Fifty thousand patch panels a year each need one piece that holds 24 cables, 18.3 mm apart, by ties up to 3.6 mm wide, and keeps their weight off the jacks. Depths count from the back of the panel's steel rear plate and heights from the panel's lower edge: the piece mounts on that plate below the jack sills at 13.35 mm, where two pits, Ø3 × 0.6 mm, lie 6.8 mm up at ±210 mm, and since jacks reach 35 mm back and tilt down when changed, cables are tied no nearer than 60 mm and the piece ends by 100 mm. It must pass rack posts 450 mm apart, keep off the next panel, whose top lies 0.85 mm below the datum, while 30 N is spread along the row, and keep any lasting set to 0.5 mm even with that load gathered at one end.

The cables want a bar far back, and the jacks want free space below them. Three low arms therefore run under the jacks, 0.6 mm above the datum, and climb 9.4 mm to a slotted bar that starts 65 mm back.

Spread evenly, 10 N acts 51 mm from the end of each arm's flare. On 11 × 1.5 mm that is 510 / 4.1, or about 125 MPa. With everything at one end I estimate 305 MPa, so the strip is S355. Both this and the sag need a load test.

The arms widen by 10 mm on each side that faces a gap, blended at R15, into upright tabs for laser welding. Pegs of 2.9 mm on the outer tabs find the pits.

The bar has 48 slots, 12 × 4.5 mm, two per cable, so a tie loops round the web between them. A 6 mm lip stiffens it. A progressive die makes it all in one piece; the scrap from the gaps costs less than welding on loose arms.

The model, in CadQuery:

```python
"""Cable support. Slotted bar with a stiffening lip, on three cranked arms. The weld tabs' faces lie at y = 0.
The low arms' undersides lie at z = 0, which is 0.6 mm above the panel's lower edge."""

from math import radians, tan
import cadquery as cq

SUPPORT_T = 1.5  # cable support: a gauge heavier than the panel's 1.2 mm plates, to carry the cables
HEIGHT = 43.5
PORTS = 24
CORNER_R = 1.5
BODY_WIDTH = 442  # passes the 450 between the rack posts
RETURN_H = 6.8  # height of the rear plate's two pits above the panel's lower edge
PEG_PITCH = 420
PEG_D = 3
PEG_H = 0.6
PEG_PLAY = 0.1
SUPPORT_DEPTH = 84.5
ARMS = 3
ARM_W = 11
ARM_Z = 0.6
GAP_R = 1
TAB_H = 10  # each arm ends in a weld tab that stays below the jacks
BEND_R = 1.2  # inside, at tabs and lip
FLARE = 10  # the arms widen by this toward their tabs, on each side that faces a gap
FLARE_FROM_Y = 5
FLARE_TO_Y = 17
FLARE_R = 15  # blends the flare into the arm, where the stress is highest
RAMP_Y = 39.5
RAMP_RISE = 9.4
RAMP_ANGLE = 40
RAMP_R = 2.4  # inside
BAR_W = 19.5
LIP_H = 6
TIE_SLOTS = 2 * PORTS
TIE_PITCH = 9.05
TIE_SLOT_L = 12
TIE_SLOT_W = 4.5
TIE_SLOT_Y = 73.5  # keeps the slots clear of the lip's bend
ARM_PITCH = (BODY_WIDTH - ARM_W) / (ARMS - 1)
GAP_W = ARM_PITCH - ARM_W
RAMP_TOP_Y = RAMP_Y + RAMP_RISE / tan(radians(RAMP_ANGLE))
BAR_Y = SUPPORT_DEPTH - BAR_W
BAR_TOP = RAMP_RISE + SUPPORT_T
TAB_PEG_D, TAB_PEG_H = PEG_D - PEG_PLAY, PEG_H - PEG_PLAY

# Each bend: inside radius, inside corner, outside corner, as (y, z)
ramp_shift = SUPPORT_T * tan(radians(RAMP_ANGLE / 2))
bends = [
    (BEND_R, (SUPPORT_T, SUPPORT_T), (0, 0)),
    (RAMP_R, (RAMP_Y - ramp_shift, SUPPORT_T), (RAMP_Y, 0)),
    (RAMP_R, (RAMP_TOP_Y, RAMP_RISE), (RAMP_TOP_Y - ramp_shift, BAR_TOP)),
    (BEND_R, (SUPPORT_DEPTH - SUPPORT_T, RAMP_RISE), (SUPPORT_DEPTH, BAR_TOP)),
]

support = (
    cq.Workplane("YZ", origin=(-BODY_WIDTH / 2, 0, 0))
    .polyline([
        (0, TAB_H), (0, 0), (RAMP_Y, 0), (RAMP_TOP_Y, RAMP_RISE),
        (SUPPORT_DEPTH - SUPPORT_T, RAMP_RISE), (SUPPORT_DEPTH - SUPPORT_T, BAR_TOP - LIP_H),
        (SUPPORT_DEPTH, BAR_TOP - LIP_H), (SUPPORT_DEPTH, BAR_TOP),
        (RAMP_TOP_Y - ramp_shift, BAR_TOP), (RAMP_Y - ramp_shift, SUPPORT_T),
        (SUPPORT_T, SUPPORT_T), (SUPPORT_T, TAB_H),
    ])
    .close()
    .extrude(BODY_WIDTH)
)
for radius, inside, outside in bends:
    support = support.edges(cq.selectors.NearestToPointSelector((0, *inside))).fillet(radius)
    support = support.edges(cq.selectors.NearestToPointSelector((0, *outside))).fillet(radius + SUPPORT_T)

# Gaps between the arms, and slots for the cable ties
side = [(GAP_W / 2 - FLARE, -SUPPORT_T), (GAP_W / 2 - FLARE, FLARE_FROM_Y),
        (GAP_W / 2, FLARE_TO_Y), (GAP_W / 2, BAR_Y)]
gap = cq.Workplane().polyline(side + [(-x, y) for x, y in reversed(side)]).close().extrude(HEIGHT)
for depth, radius in (FLARE_FROM_Y, GAP_R), (FLARE_TO_Y, FLARE_R), (BAR_Y, GAP_R):
    gap = (
        gap.edges("|Z")
        .edges(cq.selectors.BoxSelector((-GAP_W, depth - 0.1, 0), (GAP_W, depth + 0.1, HEIGHT)))
        .fillet(radius)
    )
gaps = cq.Workplane().rarray(ARM_PITCH, 1, ARMS - 1, 1).eachpoint(gap)
tie_slots = (
    cq.Workplane(origin=(0, TIE_SLOT_Y, 0))
    .rarray(TIE_PITCH, 1, TIE_SLOTS, 1)
    .slot2D(TIE_SLOT_L, TIE_SLOT_W, 90)
    .extrude(HEIGHT)
)
support = support.cut(gaps).cut(tie_slots)

# Corners of the tabs and of the lip
support = support.edges("|Y").edges("<Y or >Y").fillet(CORNER_R)

# Half-shears on the outer tabs
pegs = (
    cq.Workplane("XZ", origin=(0, 0, RETURN_H - ARM_Z))
    .rarray(PEG_PITCH, 1, 2, 1)
    .circle(TAB_PEG_D / 2)
    .extrude(TAB_PEG_H)
)
support = support.union(pegs).cut(pegs.translate((0, SUPPORT_T, 0)))

result = support
```
